The main shaft of a hand-cranked wool carder turns in 12 mm plain bushes that fill the walls from x -81 to -62 and from 62 to 81 (x 0 midway, positive towards the crank); pressing them in shrinks their bores by about 0.1. It carries a pinion of 12.8 bore from x -61.8 to -37.8, driven by a 4 mm cross pin at -42.8, a drum hub of 12.8 bore with an M6 set screw at 55.25, and, from x 87.65 outward, a crank 5.1 thick with an 8 mm square hole, under a 1 mm washer and an M5 x 12 screw. The crank brings 3.3 N·m and 30 N at x 160; only the left wall holds the shaft endwise, between pinion and a 1 mm shim with a 12 x 1 circlip, with 0.4 mm of play, and 400 are needed a year.

Half-inch bright bar, 12.7 mm, fits the 12.8 bores as it comes, so only the ends are turned. Free-cutting steel suits the lathe work, and blackening protects it indoors.

The journals are 11.85, which leaves about 0.05 of clearance after the bushes have shrunk. They begin at x ±61, 1 mm inside the bush flanges, so the shoulders never touch and the right end floats. The circlip groove, 11.5 in diameter and 1.1 wide, ends 0.2 beyond the shim. The circlip is only 1 thick and bears on the far side of the groove, so it stops 0.3 from the shim. With 0.2 at the pinion that makes 0.5 of play, 0.1 too much: a 0.1 shim ring must go beside the 1 mm one to bring it to 0.4.

The crank sits on a 7.95 mm square. This is only 4.5 long, shorter than the crank is thick, so the washer presses the crank against the shoulder. The square is the weakest place in torsion: 3300/(0.208 × 7.95³) = 32 MPa, and about 35 with the M5 hole through it.

The set screw bears on a flat 0.85 deep and 10 long, which leaves some room to place the drum.

The model, in FreeCAD:

```python
"""Crank shaft, which carries the drum. Z here is the brief's x, with the same zero."""

import FreeCAD as App
import Part
from FreeCAD import Vector

BOARD, INSIDE = 17, 126
INNER, OUTER = INSIDE / 2, INSIDE / 2 + BOARD
SHAFT_D = 12.7
JOURNAL_D = 11.85
SHAFT_CHAMFER = 0.8
BUSH_FLANGE_T = 1
SHIM_T = 1
GROOVE_D, GROOVE_W = 11.5, 1.1  # for DIN 471
END_PLAY = 0.4
GEAR_X = BUSH_FLANGE_T + END_PLAY / 2 - INNER
SHIM_X = -OUTER - BUSH_FLANGE_T - SHIM_T
CLIP_X = SHIM_X - END_PLAY / 2
SHAFT_START, JOURNAL_X = CLIP_X - 4, INNER - 2
PINION_PIN = (4, 20)
PINION_L = 24
SWIFT_W = 103.5
SWIFT_X = 4.5
END_SUNK = 9
HUB_X = SWIFT_X + SWIFT_W / 2 - END_SUNK
SET_SCREW_AT = 8
FLAT_R = 5.5
FLAT_L = 10
PINION_PIN_AT = PINION_L - 5  # inside the drum's left end
ROD_D = 12.7
CRANK_X = 94
EYE_X = CRANK_X - ROD_D / 2
SQUARE, SQUARE_PLAY, SQUARE_L = 8, 0.05, 4.5
CRANK_SCREW = (5, 12)
SHAFT_TAP_L = 13
SHAFT_DRILL_L = 16


def turned_shaft(shoulder, end, grooves):
    """Journals from the left end to the gear, and from the shoulder to the right end."""
    shaft = Part.makeCylinder(JOURNAL_D / 2, end - SHAFT_START, Vector(0, 0, SHAFT_START))
    rims = [e for e in shaft.Edges if isinstance(e.Curve, Part.Circle)]
    shaft = shaft.makeChamfer(SHAFT_CHAMFER, rims)
    shaft = shaft.fuse(
        Part.makeCylinder(SHAFT_D / 2, JOURNAL_X + shoulder, Vector(0, 0, -JOURNAL_X))
    )
    for x in grooves:
        ring = Part.makeCylinder(SHAFT_D / 2, GROOVE_W, Vector(0, 0, x)).cut(
            Part.makeCylinder(GROOVE_D / 2, GROOVE_W, Vector(0, 0, x))
        )
        shaft = shaft.cut(ring)
    return shaft


end = EYE_X + SQUARE_L
side = SQUARE - SQUARE_PLAY
around_square = Part.makeCylinder(SHAFT_D / 2, SQUARE_L, Vector(0, 0, EYE_X)).cut(
    Part.makeBox(side, side, SQUARE_L, Vector(-side / 2, -side / 2, EYE_X))
)
flat = Part.makeBox(
    SHAFT_D,
    SHAFT_D,
    FLAT_L,
    Vector(FLAT_R, -SHAFT_D / 2, HUB_X + SET_SCREW_AT - FLAT_L / 2),
)
pin_hole = Part.makeCylinder(
    PINION_PIN[0] / 2,
    2 * SHAFT_D,
    Vector(0, -SHAFT_D, GEAR_X + PINION_PIN_AT),
    Vector(0, 1, 0),
)
drill = Part.makeCylinder(
    (CRANK_SCREW[0] - 0.8) / 2, SHAFT_DRILL_L, Vector(0, 0, end), Vector(0, 0, -1)
)
tap = Part.makeCylinder(
    CRANK_SCREW[0] / 2, SHAFT_TAP_L, Vector(0, 0, end), Vector(0, 0, -1)
)

result = (
    turned_shaft(JOURNAL_X, end, [CLIP_X - GROOVE_W])
    .cut(around_square)
    .cut(drill)
    .cut(tap)
    .cut(flat)
    .cut(pin_hole)
    .removeSplitter()
)
Part.show(result)
```
